- One of two folding blades on a drone's lifting rotor, which turns anticlockwise seen from above.
- Datum: the blade's pivot, parallel to the rotor's axis and 23 mm from it. The other blade's pivot is 46 mm away, across the axis.
- The blade turns with a bronze bush, 14 mm outside and 6 mm long, centred on the pivot. Washers 16 mm across bear on it above and below.
- It swings about 130° either way, against light friction, and is pulled straight by its own spin.
- Lift: 22 N at 4,000 rpm for most of its life, 44 N at 5,800 rpm in bursts.
- Neighbouring rotors are 700 mm away, axis to axis; keep the tip within 330 mm of the rotor's axis.
- Rain, spray, grit and sun.
- 2,400 a year.

Pull at the root comes first. A blade of about 40 g with its centre 115 mm from the axis pulls roughly 1.7 kN at 5,800 rpm; I take 1.8. The root is a 34 mm disc, 6 mm thick, moulded round the bush: 1,800/(14 × 6) = 21 MPa on the bush, and 1,800/(20 × 6) = 15 MPa beside it. Two such discs still clear each other by 12 mm.

The tip is 297 mm from the axis. The blade's angle falls from 19° near the root to 7° at the tip, because the inner part moves more slowly through the same downward air. The chord is widest, 51 mm (48 mm seen from above), at 72 mm from the pivot, and the thickness tapers from 5.6 to 1.6 mm.

Glass-filled nylon, injection-moulded, repeats this twisted shape and its balance cheaply. The edges keep a 0.8 mm land so that they fill. Lift also bends the blade near its root, so it needs a fatigue run.

The model, in build123d:

```python
"""Blade CCW."""

import math
from build123d import *

PROP_D, PIVOT_R = 594, 23
ROOT_D = 34
ROOT_T = 6
BLADE_LAND = 0.8
BLADE_EYE = 14
BLADE_ROWS = [(3, -15, 15, 0, 5.6, 0), (18, -14, 14, 0, 5.6, 0), (32, -16, 14, 9, 5.4, 0.3), (50, -24, 16, 19, 5, 0.8), (72, -30, 18, 19, 4.5, 1), (100, -28, 18, 16, 4, 1),
              (140, -23, 17, 12, 3.4, 1), (180, -19, 15, 10, 2.9, 1), (220, -15, 12, 8, 2.4, 1), (252, -12, 9, 7, 2, 1), (PROP_D / 2 - PIVOT_R, -10, 2, 7, 1.6, 1)]
BLADE_CAMBER = 0.03


def tan(degrees):
    return math.tan(math.radians(degrees))


def outline(points, plane=Plane.XY, inset=0):
    """A polygon on a plane; with inset, so much smaller all round."""
    points = [p for p, q in zip(points, points[1:] + points[:1]) if math.dist(p, q) > 1e-6]
    if sum(p[0] * q[1] - p[1] * q[0] for p, q in zip(points, points[1:] + points[:1])) < 0:
        points.reverse()
    with BuildSketch(plane) as sketch:
        Polygon(*points, align=None)
        if inset:
            offset(amount=-inset, kind=Kind.INTERSECTION)
    return sketch.sketch


def about_z(points):
    """Half a section, as (radius, z), to revolve about Z."""
    return outline(points, Plane.XZ)


def blade_section(row, hand):
    """One section of a blade: a full oval at the root, a cambered aerofoil further out. The leading edge lies toward hand * Y."""
    x, trailing, leading, angle, thickness, share = row
    upper, lower = [], []
    for i in range(11):
        s = (1 - math.cos(math.pi * i / 10)) / 2
        oval = (1 - abs(2 * s - 1) ** 3) ** 0.6
        foil = 2.6 * math.sqrt(s) * (1 - s) * min(1, (s / 0.1) ** 0.25)
        half = BLADE_LAND / 2 + (thickness - BLADE_LAND) / 2 * (oval + share * (foil - oval))
        y = leading + (trailing - leading) * s
        z = y * tan(angle) + share * BLADE_CAMBER * (leading - trailing) * 4 * s * (1 - s)
        upper.append((x, hand * y, z + half))
        lower.append((x, hand * y, z - half))
    spline = lambda points: Edge.make_spline([Vector(p) for p in points], parameters=list(range(11)))
    return Face(Wire([spline(upper), Edge.make_line(upper[-1], lower[-1]), spline(lower[::-1]), Edge.make_line(lower[0], upper[0])]))


hand = 1

sections = [blade_section(row, hand) for row in BLADE_ROWS]
with BuildPart() as piece:
    loft(sections)
    revolve(about_z([(0, -ROOT_T / 2), (ROOT_D / 2 - 0.1, -ROOT_T / 2), (ROOT_D / 2, 0), (ROOT_D / 2 - 0.1, ROOT_T / 2), (0, ROOT_T / 2)]), Axis((0, 0, 0), (0, 0, 1)))
    Hole(BLADE_EYE / 2)

result = piece.part
```
